A cover must clamp a steering servo in a model truck. Heights are in mm from the tops of three M2 bosses. Forward counts from the two rear bosses, 18.8 apart; X from their middle, positive to the left when facing forward. The front boss is 34.2 forward at X -8.6.

The servo's upper face is at 7.0, X -14.15 to 14.15. It starts 4.0 forward and ends at 31.1, but at 33.7 where X is above 0.25 and on a 3.6 radius boss at X -0.25, height 0.35. At its rear corners, screw notches 3 mm square make it start at 4.8. At +X a cable seal, 4.4 wide and 6.6 high, sticks out 1.8, 10.4 forward at height 0.35.

The servo's arm swings about X 6.75, height 0.35, 45 degrees each side of upright. Its screw head, 3.7 across at radius 13.3, starts 33.1 forward.

Stay within 36 x 44, and 13 high. The link pushes with 22 N; crashes are frequent. Owners fit it; 100,000 a year.

Crashes matter more here than stiffness, so the cover is unfilled PA6, injection moulded without slides.

When the rim lies on the servo at 7.0 mm, the three soles are still 0.2 mm above their bosses, so that the screws pull the rim down on the servo. If rim and feet met their seats together, the screws wouldn't clamp it, and moulding scatter could leave it loose. One front leg and two rear legs reach down to feet 2.7 mm thick, with 2.3 mm holes. The legs stand 0.15 mm off the servo's ends. A skirt on one side leaves the same gap, and limits how far the link's push can shift it. A corner on the other side does so too. It reaches 7.1 mm forward, 2.3 mm past the servo's screw notch. One that ended 4.6 mm forward, beside the notch, would hardly catch: it would meet the case only below height 4.0, on 0.6 mm that both parts round off. The plate's coring stops at the corner's inner face; otherwise the corner would hook under the coring and need a slide. The front leg stands where the servo is shorter, beside its boss. Room over each foot is cut open upward for the driver.

The plate is cored from below to 1.4 mm, and rails on top stiffen it. The skirt is relieved round the cable seal.

At 45 degrees the arm's screw head would hit the front edge. A scoop 0.8 mm deep lets it pass by about 0.3 mm. A collar with a keyed opening stands at the rear. Overall it measures 32.6 x 39.6 x 11.6 mm.

The part in build123d (millimetres):

```python
"""Cover. Z is the height over the bosses; Y points rearward, with the rear bosses at Y 20.5."""

from math import cos, radians, sin
from build123d import *

CASE_L = 28.3
CASE_W = 13.3
LEAD_END = -7.4
CASE_X = LEAD_END + CASE_L / 2
LOWER_SEAM = 6.4
LOW_ROOF = 27.1
DIMPLE_D = 1.7
GROMMET_FLANGE = (6.6, 4.4)
GROMMET_TIP = (4.8, 2.4)
GROMMET_OUT = 1.8
GROMMET_AT = Plane((LEAD_END, 0, LOWER_SEAM), x_dir=(0, 1, 0), z_dir=(-1, 0, 0)).location
COVER_DRAFT, COVER_WALL = 1, 1.4
COVER_RIM, APRON_TOP, APRON_RIB_TOP, PLATE_TOP, RIB_TOP, COLLAR_TOP = 7, 8.3, 8.8, 9.4, 9.95, 11.8
COVER_FRONT, COVER_BACK, APRON_HALF, BACK_HALF, PLATE_SLOPE = -13, 18.9, 11.3, 15.4, 0.5
PLATE = [(9.6, -8.5), (11.65, -6.3), (11.65, 5.6), (16.3, 8.8), (16.3, 16), (11.9, 16), (11.9, COVER_BACK)]
BOLSTER = [(4.6, 7.4), (6.9, 7.4), (9.1, 12.6), (11.3, 12.6), (11.9, 13.5), (11.8, 18.8), (6.8, 18.8), (5.6, 9.2), (4.6, 9.2)]
GUSSET = [(11, 3.4), (15, 8.3), (11, 8.3)]
GUSSET_TOP, GUSSET_RIM, GUSSET_DIP = 8, 0.55, 0.3
RAIL_X, RAIL_W, RAIL_END, RAIL_R = 4.35, 1.1, 9.7, 0.8
FRAME_X, FRAME_W, FRAME_Y, FRAME_R = (6.45, 10.8), 0.8, -9.1, 0.45
COLLAR_Y, COLLAR_D, COLLAR_FLAT, COLLAR_BORE = 13.4, 10.6, 18.2, 5.9
KEY_OUT, KEY_W, KEY_SLANT, KEY_STEP, KEY_STEP_DEPTH = 3.6, 2.9, 70, 0.35, 0.7
FOOT_H, FOOT_HOLE_D, FOOT_R = 2.9, 2.3, 2.7
FRONT_FOOT, FRONT_SCOOP_R, SCOOP_CHAMFER = (-8.6, -13.7), 2.15, 0.3
BACK_FOOT_X, BACK_FOOT_Y = 9.4, 20.5
CLAMPED_Y, CLAMP_PLAY = 16.5, 0.15
SQUEEZE = 0.2  # from the soles to their bosses, until the screws pull the rim down on the servo
CLAMPED = Plane((CASE_X, CLAMPED_Y, COVER_RIM - CASE_W / 2), x_dir=(-1, 0, 0), z_dir=(0, -1, 0))
FRONT_LEG_Y, BACK_LEG_Y, SIDE_X = CLAMPED_Y - LOW_ROOF - CLAMP_PLAY, CLAMPED_Y + CLAMP_PLAY, CASE_L / 2 + CLAMP_PLAY
SKIRT_FOOT, SKIRT = 2.9, [(SIDE_X, 7.7), (15.8, 8.6), (16.2, 9.3), (16.2, 15.4), (15.3, 15.9), (15.3, 18), (SIDE_X, 18), (SIDE_X, 15), (14.9, 14.6), (14.9, 9.7), (SIDE_X, 9.2)]
CORNER_Y = 13.4  # well past the servo's screw notch
CHEEK = [(-7, 1), (-4.55, 1), (-4.3, 2.4), (-2.6, 4), (-0.7, 4.6), (-0.5, COVER_RIM), (-7, COVER_RIM)]
CHEEK_STEP = 0.3
BEVEL_X, BEVEL_R, BEVEL_DEPTH, BEVEL_SLOPE = -2.6, 8, 0.8, 10  # lets the ball screw's head pass at full lock
UP = (Align.CENTER, Align.CENTER, Align.MIN)
DOWN = (Align.CENTER, Align.CENTER, Align.MAX)


def level(z):
    return Plane.XY.offset(z)


def polar(r, angle):
    return r * cos(radians(angle)), r * sin(radians(angle))


def both_sides(half):
    """A closed outline from its half at +X."""
    return half + [(-x, y) for x, y in reversed(half)]


def outline(points):
    """A sketch inside the points, whichever way they run."""
    turn = sum(a[0] * b[1] - a[1] * b[0] for a, b in zip(points, points[1:] + points[:1]))
    with BuildSketch() as sketch:
        Polygon(*(points if turn > 0 else points[::-1]), align=None)
    return sketch.sketch


COVER_FEET = [FRONT_FOOT, (-BACK_FOOT_X, BACK_FOOT_Y), (BACK_FOOT_X, BACK_FOOT_Y)]


def foot_clearance():
    """The room over the cover's feet, for the screws' heads and the driver."""
    with BuildPart() as part:
        with BuildSketch(level(FOOT_H)):
            with Locations(*COVER_FEET):
                Circle(FOOT_R)
            with Locations((FRONT_FOOT[0], COVER_FRONT + 0.1)):
                Rectangle(3 * FOOT_R, FOOT_R, align=(Align.CENTER, Align.MIN), mode=Mode.SUBTRACT)
            with Locations(FRONT_FOOT):
                Circle(FRONT_SCOOP_R)
        extrude(amount=COLLAR_TOP - FOOT_H, taper=-COVER_DRAFT)
        with Locations((*FRONT_FOOT, APRON_TOP - 2 * SCOOP_CHAMFER)):
            Cone(FRONT_SCOOP_R, FRONT_SCOOP_R + 2 * SCOOP_CHAMFER, 4 * SCOOP_CHAMFER, align=UP)
    return part.part


def collar_bore():
    """Round, with a keyway that is stepped at its mouth and whose back flank runs out at a slant."""
    with BuildPart() as part:
        for z, out in ((COVER_RIM, KEY_OUT), (COLLAR_TOP - KEY_STEP_DEPTH, KEY_OUT + KEY_STEP)):
            with BuildSketch(level(z).shift_origin((0, COLLAR_Y, z))) as bore:
                add(outline([(0, -KEY_W / 2), (out, -KEY_W / 2), (out, KEY_W / 2 + out - KEY_OUT), polar(COLLAR_BORE / 2 - 0.1 + (out - KEY_OUT) / 3, KEY_SLANT)]))
                fillet(bore.vertices().group_by(Axis.X)[-1], 0.4)
            extrude(amount=COLLAR_TOP - z, taper=-COVER_DRAFT)
        with BuildSketch(level(COVER_RIM)):
            with Locations((0, COLLAR_Y)):
                Circle(COLLAR_BORE / 2)
        extrude(amount=COLLAR_TOP - COVER_RIM, taper=-COVER_DRAFT)
    return part.part


def cover_cheek():
    """The wall beside the front leg."""
    with BuildPart() as part:
        with BuildSketch(level(COVER_RIM)):
            with Locations((CHEEK[0][0], COVER_FRONT)):
                Rectangle(APRON_HALF, COVER_WALL, align=(Align.MIN, Align.MIN))
        extrude(amount=-COVER_RIM, taper=COVER_DRAFT)
        with BuildSketch(Plane.XZ):
            add(outline(CHEEK))
        extrude(amount=COVER_WALL - COVER_FRONT, mode=Mode.INTERSECT)
        with Locations((0, COVER_FRONT, FOOT_H)):
            Box(2 * APRON_HALF, 2 * CHEEK_STEP, FOOT_H, align=DOWN, mode=Mode.SUBTRACT)
    return part.part


def cover_bevel():
    """A shallow scoop in the apron's edge, which runs out down the cheek."""
    with BuildPart() as part:
        with Locations(Location((BEVEL_X, COVER_FRONT + BEVEL_DEPTH, APRON_TOP), (-BEVEL_SLOPE, 0, 0))):
            Cylinder(BEVEL_R, 2 * COVER_RIM, align=(Align.CENTER, Align.MAX, Align.CENTER))
    return part.part


def grommet_room():
    """The relief inside the skirt's foot for the clamped servo's grommet."""
    with BuildPart() as part:
        for out, size in ((0, GROMMET_FLANGE), (GROMMET_OUT, GROMMET_TIP)):
            with BuildSketch(Plane(CLAMPED.location * GROMMET_AT).offset(out)):
                SlotOverall(*(side + 2 * CLAMP_PLAY for side in size))
        loft()
    return part.part


with BuildSketch() as plan:
    add(outline(both_sides(PLATE)))
    fillet([v for v in plan.vertices() if abs(v.X) > BACK_HALF], 0.8)
plate = plan.sketch
with BuildPart() as part:
    with BuildSketch(level(COVER_RIM)):
        add(plate)
    extrude(amount=PLATE_TOP - COVER_RIM)
    draft(part.faces().sort_by(Axis.Z)[1:-1], level(COVER_RIM), COVER_DRAFT)
    chamfer(part.faces().sort_by(Axis.Z)[-1].edges(), 0.3)
    with BuildSketch(Plane.YZ):
        add(outline([(PLATE[0][1], APRON_TOP), (PLATE[0][1] + PLATE_SLOPE, PLATE_TOP), (PLATE[0][1], PLATE_TOP)]))
    extrude(amount=APRON_HALF, both=True, mode=Mode.SUBTRACT)
    # apron in front, low corners behind, gussets at the wings
    with BuildSketch(level(COVER_RIM)):
        with Locations((0, COVER_FRONT)):
            RectangleRounded(2 * APRON_HALF, 8, 0.4, align=(Align.CENTER, Align.MIN))
    extrude(amount=APRON_TOP - COVER_RIM, taper=COVER_DRAFT)
    with BuildSketch(level(COVER_RIM)):
        with Locations((0, COVER_BACK)):
            RectangleRounded(2 * BACK_HALF, 5, 0.6, align=(Align.CENTER, Align.MAX))
    extrude(amount=APRON_TOP - COVER_RIM, taper=COVER_DRAFT)
    for side in (-1, 1):
        gusset = outline([(side * x, y) for x, y in GUSSET])
        with BuildSketch(level(COVER_RIM)):
            add(gusset)
        extrude(amount=GUSSET_TOP - COVER_RIM, taper=COVER_DRAFT)
        with BuildSketch(level(GUSSET_TOP)):
            add(gusset)
            offset(amount=-GUSSET_RIM)
            add(plate, mode=Mode.SUBTRACT)
        extrude(amount=-GUSSET_DIP, mode=Mode.SUBTRACT)
    # frames and rails on the apron
    front = COVER_FRONT + 0.2
    with BuildSketch(level(APRON_TOP)) as frames:
        for side in (-1, 1):
            for x, width in ((RAIL_X, RAIL_W), *((x, FRAME_W) for x in FRAME_X)):
                with Locations((side * x, front)):
                    Rectangle(width, PLATE[1][1] - front, align=(Align.CENTER, Align.MIN))
            add(outline([(side * x, y) for x, y in ((FRAME_X[0] - 0.8, FRAME_Y), (FRAME_X[1], FRAME_Y), (FRAME_X[1], PLATE[1][1]), (FRAME_X[0] - 0.8, PLATE[1][1]))]))
        fillet([v for v in frames.vertices() if abs(v.Y - FRAME_Y) < 0.01 and FRAME_X[0] < abs(v.X) < FRAME_X[1]], FRAME_R)
    extrude(amount=APRON_RIB_TOP - APRON_TOP)
    # rails and bolsters on the plate
    with BuildSketch(Plane.YZ.offset(RAIL_X), Plane.YZ.offset(-RAIL_X)):
        add(outline([(PLATE[0][1] - 1.3, APRON_RIB_TOP - 0.1), (RAIL_END - 1, APRON_RIB_TOP - 0.1), (RAIL_END - 1, RIB_TOP), (PLATE[0][1], RIB_TOP)]))
    extrude(amount=RAIL_W / 2, both=True)
    with BuildSketch(level(PLATE_TOP - 0.4)):
        with Locations((0, RAIL_END)):
            RectangleRounded(2 * RAIL_X + RAIL_W, RAIL_END, RAIL_R, align=(Align.CENTER, Align.MAX))
        with Locations((0, RAIL_END - RAIL_W)):
            RectangleRounded(2 * RAIL_X - RAIL_W, RAIL_END, RAIL_R, align=(Align.CENTER, Align.MAX), mode=Mode.SUBTRACT)
    extrude(amount=RIB_TOP - PLATE_TOP + 0.4)
    with BuildSketch(level(PLATE_TOP - 0.4)):
        for side in (-1, 1):
            add(outline([(side * x, y) for x, y in BOLSTER]))
    extrude(amount=RIB_TOP - PLATE_TOP + 0.3, taper=COVER_DRAFT)
    # collar
    with BuildSketch(level(PLATE_TOP)):
        with Locations((0, COLLAR_Y)):
            Circle(COLLAR_D / 2)
        with Locations((0, COLLAR_FLAT)):
            Rectangle(COLLAR_D, 2, align=(Align.CENTER, Align.MIN), mode=Mode.SUBTRACT)
    extrude(amount=COLLAR_TOP - PLATE_TOP, taper=COVER_DRAFT)
    add(collar_bore(), mode=Mode.SUBTRACT)
    chamfer(part.faces().sort_by(Axis.Z)[-1].edges(), 0.2)
    with Locations((0, 0, PLATE_TOP)):
        Cone(DIMPLE_D / 2 - 0.3, DIMPLE_D / 2, 0.4, align=DOWN, mode=Mode.SUBTRACT)
    # the plate is cored out from below, but not over the rear legs or the corner
    with BuildSketch(level(COVER_RIM)):
        add(outline(both_sides(PLATE)))
        offset(amount=-COVER_WALL - 0.1, kind=Kind.INTERSECTION)
        with Locations((-BACK_FOOT_X, BACK_LEG_Y), (BACK_FOOT_X, BACK_LEG_Y)):
            Rectangle(2 * FOOT_R, FOOT_R, align=(Align.CENTER, Align.MIN), mode=Mode.SUBTRACT)
        with Locations((-SIDE_X, 0)):
            Rectangle(COVER_WALL, COVER_BACK, align=(Align.MAX, Align.MIN), mode=Mode.SUBTRACT)
    extrude(amount=PLATE_TOP - COVER_WALL - COVER_RIM, mode=Mode.SUBTRACT)
    # back wall with its corner, side skirt, cheek, legs and feet
    with BuildSketch(level(COVER_RIM)):
        with Locations((0, COVER_BACK)):
            RectangleRounded(2 * BACK_HALF, COVER_WALL, 0.6, align=(Align.CENTER, Align.MAX))
        with Locations((-BACK_HALF, COVER_BACK)):
            RectangleRounded(BACK_HALF - SIDE_X, COVER_BACK - CORNER_Y, 0.5, align=(Align.MIN, Align.MAX))
    extrude(amount=SKIRT_FOOT - COVER_RIM, taper=COVER_DRAFT)
    with BuildSketch(level(COVER_RIM)):
        add(outline(SKIRT))
    extrude(amount=SKIRT_FOOT - COVER_RIM, taper=COVER_DRAFT)
    add(grommet_room(), mode=Mode.SUBTRACT)
    add(cover_cheek())
    add(cover_bevel(), mode=Mode.SUBTRACT)
    with BuildSketch(level(COVER_RIM)):
        with Locations((FRONT_FOOT[0], COVER_FRONT)):
            RectangleRounded(2 * FOOT_R, FRONT_LEG_Y - COVER_FRONT, 0.4, align=(Align.CENTER, Align.MIN))
        with Locations((-BACK_FOOT_X, COVER_BACK), (BACK_FOOT_X, COVER_BACK)):
            Rectangle(2 * FOOT_R, COVER_BACK - BACK_LEG_Y, align=(Align.CENTER, Align.MAX))
    extrude(amount=SQUEEZE - COVER_RIM, taper=COVER_DRAFT)
    with BuildSketch(level(FOOT_H)):
        with Locations(*COVER_FEET):
            Circle(FOOT_R)
    extrude(amount=SQUEEZE - FOOT_H, taper=COVER_DRAFT)
    add(foot_clearance(), mode=Mode.SUBTRACT)
    with Locations(*((x, y, FOOT_H) for x, y in COVER_FEET)):
        Hole(FOOT_HOLE_D / 2, FOOT_H)

result = part.part
```
